- Closes the outer end of a greased bearing hub at a robot's elbow and holds the bearings' outer rings in place.
- Datum: the hub's end face, z outward.
- Hub bore 125 mm. The last outer ring ends at z = −23.75, with a shim ring of 0.1 to 1 mm (normally 0.5) before the cap. Only the outer 3.5 mm of the ring's face may be touched.
- Inside, an 80 mm washer and an M20 bolt head turn with the pin. The head reaches z = +2.
- Hub face about 186 mm across, with four M6 threads on a 150 mm circle.
- The rods' forces don't reach the cap; it only keeps the ring set against its shoulder.
- New grease enters here through an M10 × 1 nipple on the axis.
- Dust outside. 400 a year.

The cap is a lid and a distance piece in one. I turn it from a billet of 6061-T6, which is quick to cut and strong enough for a part that the rods don't load.

A spigot of 124.9 mm enters the bore and ends at z = −23.25, where it meets the normal shim. Its bore is 118 mm, so it presses only on the ring's outer 3.5 mm and stays clear of the rollers.

The pocket runs out to z = 4.5 and clears the turning bolt head by 2.5 mm. A 5.5 mm floor closes it, tapped M10 × 1 in the middle for the nipple.

The flange is 170 mm across and 10 mm thick. That puts 10 mm of metal outside the screw circle and keeps the edge within the hub's face.

CAD program (CadQuery, mm):

```python
"""Elbow cap; z points outward, and the hub's end face lies at z = 98."""

import cadquery as cq

CAP_CLEAR = 6.6
LEAD_IN = 0.8
SHIM_T = 0.5  # chosen from 0.1 to 1 to fill the gap between the last outer ring and the cap
BEARING_OD, BEARING_WIDTH, OUTER_WIDTH = 125, 26.25, 21
BACK, END = 79.5, 98
CAP_D, CAP_T, CAP_CIRCLE = 170, 10, 150
CUP_FRONT = 3.5  # how wide a shoulder may bear on each end of an outer ring
CAP_FLOOR = 5.5
PORT_D = 10

cup_end = BACK - (BEARING_WIDTH - OUTER_WIDTH)  # where the outer rings end
low, top = cup_end + SHIM_T, END + CAP_T
spigot_r = (BEARING_OD - 0.1) / 2
cap_r = CAP_D / 2
bore_r = BEARING_OD / 2 - CUP_FRONT  # the bore of what bears on the outer rings

# Corners (radius, z), with every sharp edge chamfered
outside = [
    (spigot_r - LEAD_IN, low),
    (spigot_r, low + LEAD_IN),
    (spigot_r, END),
    (cap_r - LEAD_IN, END),
    (cap_r, END + LEAD_IN),
    (cap_r, top - LEAD_IN),
    (cap_r - LEAD_IN, top),
    (0, top),
]
bore = [
    (0, top - CAP_FLOOR),
    (bore_r, top - CAP_FLOOR),
    (bore_r, low + LEAD_IN),
    (bore_r + LEAD_IN, low),
]

result = (
    cq.Workplane("XZ")
    .polyline(outside + bore)
    .close()
    .revolve(360, (0, 0, 0), (0, 1, 0))
    # cap holes; they straddle the x axis
    .faces(">Z")
    .workplane(origin=(0, 0, top))
    .polarArray(CAP_CIRCLE / 2, 45, 360, 4)
    .hole(CAP_CLEAR)
    # grease port
    .faces(">Z")
    .workplane(origin=(0, 0, top))
    .hole(PORT_D)
)
```
